Two upright plastic walls in an air conditioner face each other, 119.5 mm apart. One is the fixed partition. The other belongs to the fan's shroud, which is joined to the condenser, and that is held only near its foot. The brace ties the walls together near the top.

Requirements:

- One M4 x 6 screw through each wall, both on one horizontal line. The screws are driven from the outer faces; the walls are 2.5 and 2 mm thick.
- Nobody can hold a nut between the walls.
- Load: about 12 N of push or pull along the line of the screws, when the unit lies on its front or back.
- 28 mm free above the screw line.
- Damp, warm outdoor air.
- 200,000 a year.

A stamped channel of 1 mm galvanised steel does this for very little money. It comes complete from a progressive die, and zinc is enough protection here.

The web is 24 mm wide and lies about 10 mm above the screws. A leg folds down at each end, with outer faces 119.5 mm apart, so they lie flat on both walls.

Each leg has an M4 thread in a collar drawn inwards. Sheet and collar give 2.2 mm of thread, about three turns, and no nut has to be held.

The load acts 10 mm from the web and bends legs and web. The weakest section is at the 5 mm pilot hole in the middle of the web: 12 x 10 / (19 x 1² / 6) = 38 MPa, far below the steel's yield.

The part in FreeCAD (millimetres):

```python
"""Brace. Ties the shroud to the partition; z = 0 is the line of its screws."""

import FreeCAD as App
import Part
from FreeCAD import Vector

WALL = 2.5
TAPPED, COLLAR_H = 4, 1.2  # M4 in a drawn collar, in 1 mm sheet
SCROLL_Y = 136
SHROUD_Y = 258
BRACE_T = 1
BRACE_W = 24
BRACE_LEG = 10
BRACE_PILOT = 5

BRACE_SPAN = SHROUD_Y - SCROLL_Y - WALL


def block(y, top, r):
    """Block across the brace's width, y in from each end, with its top edges rounded."""
    box = Part.makeBox(
        BRACE_W, BRACE_SPAN - 2 * y, top + BRACE_LEG, Vector(-BRACE_W / 2, y, -BRACE_LEG)
    )
    edges = [
        e for e in box.Edges
        if e.BoundBox.ZMin > top - 0.01 and e.BoundBox.YLength < 0.01
    ]
    return box.makeFillet(r, edges)


# Sheet folded with an inside radius of its own thickness
sheet = block(0, BRACE_LEG + BRACE_T / 2, 2 * BRACE_T).cut(
    block(BRACE_T, BRACE_LEG - BRACE_T / 2, BRACE_T)
)

# Drawn collars on the inner faces of the legs
collar_d = TAPPED + BRACE_T
near_collar = Part.makeCylinder(collar_d / 2, COLLAR_H, Vector(0, BRACE_T, 0), Vector(0, 1, 0))
far_collar = Part.makeCylinder(
    collar_d / 2, COLLAR_H, Vector(0, BRACE_SPAN - BRACE_T, 0), Vector(0, -1, 0)
)

# Tapped holes through both legs, and the pilot hole in the top
tapped = Part.makeCylinder(TAPPED / 2, BRACE_SPAN, Vector(0, 0, 0), Vector(0, 1, 0))
pilot = Part.makeCylinder(
    BRACE_PILOT / 2, 2 * BRACE_T, Vector(0, BRACE_SPAN / 2, BRACE_LEG - BRACE_T)
)

result = sheet.fuse(near_collar).fuse(far_collar).cut(tapped).cut(pilot).removeSplitter()
Part.show(result)
```
